Under the deck of a small walking robot, a carriage slides sideways and trails a battery lead that rolls in a loop. One bracket must hold the lead's fixed end, keep the loop down and carry a position switch.

Measure x from the robot's middle, y back from the deck's front edge and z down from the deck's underside.
- Deck: M3 threads at x = ±5, y = 22, in a strip 22 mm wide between windows. A screw head at x = 0 reaches back to y = 17.
- Switch: base at z = 27, M2 screws at x = ±7, y = 39.
- Lead clip: M3 stud at x = 0, y = 38.5, pointing down.
- The loop rolls at y = 48.5, below z = 29, out to about x = -125 when the carriage is at its right stop. It pushes up with 1 N at most.
- A roller and its screw sweep y = 35 to 54, down to z = 19, along the whole travel.
- A hanging plate passes at y = 54. The switch's magnet stands 2 mm out from its front face, at z = 20 to 26.
- The right crank reaches y = 40 between x = -32 and -47.

Quantity: five a year.

The bracket has to start in front of the roller's path and finish beneath it, so it is a strip bent to a Z. The web's rear face is at y = 32, 3 mm ahead of the passing screw, and the lower flange lies 8 mm under the roller.

I laser-cut it from 2 mm 5052 aluminium, which bends at a 2 mm inside radius without cracking and needs no tooling. The strip is 20 mm wide to fit between the deck's windows.

From the lower flange a rail runs to x = -100 over the loop's plane. It is 14 mm wide at the root, for stiffness, and tapers to 7 mm, which keeps its front edge at least 1 mm behind the crank. Taken as 7 mm wide throughout, 1 N at its tip bends it 0.7 mm, well short of the roller. Its back edge clears the hanging plate by 2 mm. The magnet on that plate passes in line with this edge and 1 mm above the rail, which leaves 0.3 mm when the loop pushes with 1 N, so the rail's tip must be set level or a little low before the arm is fitted. At the right stop the loop's last 25 mm run past the rail's end, where the roller is 10 mm above the level of the rail's underside.

The holes for the switch's M2 threads and the clip's clinched stud are drilled after bending.

CAD program (build123d, mm):

```python
"""Lead arm. A strip bent to a Z, with the rail along its lower end. Here z points up; the deck's front edge is y = 4 and its underside z = 85."""

from build123d import *

CLEAR = {2: 2.2, 3: 3.2, 4: 4.3}                    # close clearance holes
DECK_L, DECK_T, DECK_Z = 265, 8, 85
DECK_TOP = DECK_Z + DECK_T
ARM_W, ARM_T, ARM_R = 20, 2, 2                      # the lead arm carries the home switch and the fixed end of the battery's loop
ARM_FRONT, ARM_WEB, ARM_BACK, ARM_BOTTOM = 22, 34, 56, 56
ARM_SCREWS = [(-5, 26), (5, 26)]
RAIL_ROOT_W, RAIL_W, RAIL_END = 14, 7, -100         # its tapered rail keeps that loop down, clear of the lower roller
HOME_Y = 43
HOME_SCREW_X = 7
ARM_CLIP = (0, 42.5)
BEND_R = 2
HOME_SCREWS = [(s * HOME_SCREW_X, HOME_Y) for s in (-1, 1)]


def lead_arm_outline(front):
    """The arm seen from above, from the given front edge."""
    with BuildSketch(mode=Mode.PRIVATE) as outline:
        Polygon((-ARM_W / 2, front), (ARM_W / 2, front), (ARM_W / 2, ARM_BACK), (RAIL_END, ARM_BACK), (RAIL_END, ARM_BACK - RAIL_W),
                ((RAIL_END - ARM_W / 2) / 2, ARM_BACK - RAIL_W), (-ARM_W / 2, ARM_BACK - RAIL_ROOT_W), align=None)
        fillet(outline.vertices(), ARM_R)
    return outline.sketch


outside = [(ARM_WEB + ARM_T, DECK_Z), (ARM_WEB, ARM_BOTTOM)]
inside = [(ARM_WEB, DECK_Z - ARM_T), (ARM_WEB + ARM_T, ARM_BOTTOM + ARM_T)]
with BuildPart() as arm:
    with BuildSketch(Plane.YZ) as section:
        Polygon((ARM_FRONT, DECK_Z), (ARM_FRONT, DECK_Z - ARM_T), inside[0], outside[1], (ARM_BACK, ARM_BOTTOM), (ARM_BACK, ARM_BOTTOM + ARM_T), inside[1], outside[0], align=None)
        for corners, radius in ((inside, BEND_R), (outside, BEND_R + ARM_T)):
            fillet([section.vertices().sort_by_distance((*corner, 0))[0] for corner in corners], radius)
    extrude(amount=DECK_L / 2, both=True)
    extrude(lead_arm_outline(ARM_FRONT), DECK_TOP, mode=Mode.INTERSECT)
    with Locations(*ARM_SCREWS):
        Hole(CLEAR[3] / 2, DECK_Z)
    with Locations(ARM_CLIP):
        Hole(3 / 2, DECK_Z)
    with Locations(*HOME_SCREWS):
        Hole(2 / 2, DECK_Z)

result = arm.part
```
